- Holds a spool of welding wire on its hub, and is screwed on and off by hand at each change of spool.
- Datum: the spool's outer face. The spool's bore is 50.5 to 53 mm.
- The hub ends 1 mm behind that face. It has an M40 x 2 inside thread that reaches 17 mm behind the face.
- In the middle a fixed spindle ends 3 mm behind the face. Its brake nut, 16 mm across flats, must be adjustable with a socket while the spool is on.
- Under the nut lies a washer, 34 mm in diameter, which doesn't turn and must not be touched. It is 18.5 mm behind the face at full drag, and 14.5 mm when the nut is backed off by 4 mm, for 60% of the drag. As the 2 mm brake disc behind the hub wears, hub and spool move in toward the washer.
- The spool turns slowly; there is no steady axial load.
- Four per machine, 160 a year. Dusty shop, gloved hands.

The brake nut decides the shape: the cap has to be a ring. A 28 mm bore clears the nut, which is 18.5 mm over its corners, and lets a socket in around it, so the drag is set with the spool in place.

The flange is 74 mm across and laps the largest spool bore by at least 9 mm between its notches, even as that spool hangs 1.5 mm low on the 50 mm hub. It is 12 mm thick, for a gloved hand to hold. A smooth acetal rim slips in a dusty glove, so it has eight round notches, 10 mm wide and 3 mm deep. At a notch the lap is at least 6 mm, which still holds the spool.

The threaded neck reaches 12 mm in. That stays 6.5 mm off the washer at full drag, and 2.5 mm with the nut backed off by 4 mm, which is more than the whole disc can wear. A 14 mm neck would leave only 0.5 mm there. Once the brake disc had worn by that much, the cap would rub on the washer and take the spring's load off the brake. The neck's first 4 mm is relieved to 37 mm diameter, so the thread runs out before the flange and the flange seats flat on the spool. About 7 mm of M40 x 2 is left. That is three and a half turns, which is plenty for a cap that only keeps the spool from wandering off.

I turn it from acetal rod and mill the notches with a 12 mm cutter. The 2 mm pitch starts easily and needs no grease in the dust.

The part in FreeCAD (millimetres):

```python
"""Hub cap. Screws into the hub and holds the spool against its flange; the brake nut is reached through it."""

import FreeCAD as App
import Part
from FreeCAD import Vector

HUB_THREAD = 40
CAP_RELIEF = (37, 4)


def turned(profile):
    """Revolves (diameter, z) points about Z."""
    points = [Vector(d / 2, 0, z) for d, z in profile]
    face = Part.Face(Part.makePolygon(points + points[:1]))
    return face.revolve(Vector(0, 0, 0), Vector(0, 0, 1), 360)


relief, width = CAP_RELIEF
part = turned([(28, -12), (HUB_THREAD - 2, -12), (HUB_THREAD, -11), (HUB_THREAD, -width), (relief, -width), (relief, 0),
               (74, 0), (74, 10), (70, 12), (28, 12)])
notch = Part.makeCylinder(6, 30, Vector(40, 0, -15))
for i in range(8):  # notches for a gloved hand, 10 wide and 3 deep
    part = part.cut(notch.rotated(Vector(0, 0, 0), Vector(0, 0, 1), i * 45))

result = part
Part.show(result)
```
